In a fuse for 35 A motor circuits at 690 V AC, this conductor melts on a short circuit of up to 80 kA and survives motor starts. It is welded at each end to a flat copper face, 10 mm across and 17 mm deep; the two faces look at each other 40.1 mm apart. Quartz sand surrounds it in a cavity 14 mm wide, and at least 2.5 mm of sand must lie round every point where it melts. It must carry 140 A for 60 s, melt within 0.5 s at 437 A, and lose no more than 2 W at 35 A. A start warms it by about 175 K while its ends stay put. The whole fuse may cost €2.50 to make, and 200,000 are built a year.

Copper strip, 6.9 × 0.2 mm, is stamped and bent in a progressive die. In silver the same piece would weigh about 0.6 g, a quarter of the fuse's cost at €1 a gram.

Holes leave three necks 0.3 mm wide in each row, 0.18 mm² together. The full strip between rows takes up the heat of a start. Six rows in series share the voltage, 115 V to each arc. Cold resistance is about 1.3 milliohm, so 35 A loses about 1.6 W cold. The melting times rest on an estimate and need a test.

Warmed by 175 K, the 40 mm span grows by 0.12 mm. The strip therefore runs as a zigzag, 20° to the axis, with a row in the middle of each flank; the knees bend and spare the necks. Both ends turn over as 3.8 mm tabs, which lie flat on the weld faces.

CAD program (CadQuery, mm):

```python
"""Element. Copper strip, spot-welded at each end to a flat copper face. The knees of its zigzag give to heat and tolerance, and spare the necks.

The origin is midway between the two weld faces; heights run along Y, and both tabs turn toward +Z.
"""

from math import radians, tan
import cadquery as cq

FOOT_T = 2.5
BODY_H = 43.5
GASKET_T = 0.8
ELEMENT_T, TAB_L, KNEE_R = 0.2, 3.8, 0.4
NECKS, NECK_PITCH, NECK_HOLE_W, NECK_HOLE_L = 3, 2.3, 2, 2.3
ROWS, WAVE_ANGLE, CREST_L = 6, 20, 4  # one row in the middle of each flank of the zigzag
ELEMENT_W = NECKS * NECK_PITCH
BODY_TOP = BODY_H / 2  # this and the next heights count from the middle
PLATE_Z = BODY_TOP + GASKET_T
TAB_Z = PLATE_Z - FOOT_T - ELEMENT_T / 2
ROW_PITCH = (2 * TAB_Z - CREST_L) / ROWS
WAVE = ROW_PITCH / 2 * tan(radians(WAVE_ANGLE))  # to each side of the axis

knees = [(CREST_L / 2 + row * ROW_PITCH, WAVE if row % 2 else -WAVE) for row in range(ROWS // 2 + 1)]
half = knees + [(TAB_Z, WAVE + 2 * TAB_L)]  # a closed loop, cut open at the tabs' ends below
loop = cq.Workplane("YZ").polyline([(-y, z) for y, z in reversed(half)] + half).close().val()
loop = loop.fillet2D(KNEE_R + ELEMENT_T / 2, loop.Vertices())
element = (
    cq.Workplane("YZ")
    .add(loop.offset2D(ELEMENT_T / 2))
    .add(loop.offset2D(-ELEMENT_T / 2))
    .toPending()
    .extrude(ELEMENT_W / 2, both=True)
)
element = element.cut(
    cq.Workplane("XY", origin=(0, 0, WAVE + TAB_L)).rect(2 * ELEMENT_W, 2 * PLATE_Z).extrude(2 * TAB_L)
)

for y, z in knees[:-1]:
    slope = WAVE_ANGLE if z < 0 else -WAVE_ANGLE
    for side in (1, -1):
        element = element.cut(
            cq.Workplane("XY", origin=(0, side * (y + ROW_PITCH / 2), 0))
            .transformed(rotate=(side * slope, 0, 0))
            .rarray(NECK_PITCH, 1, NECKS + 1, 1)
            .slot2D(NECK_HOLE_L, NECK_HOLE_W, 90)
            .extrude(ELEMENT_T, both=True)
        )

result = element
```
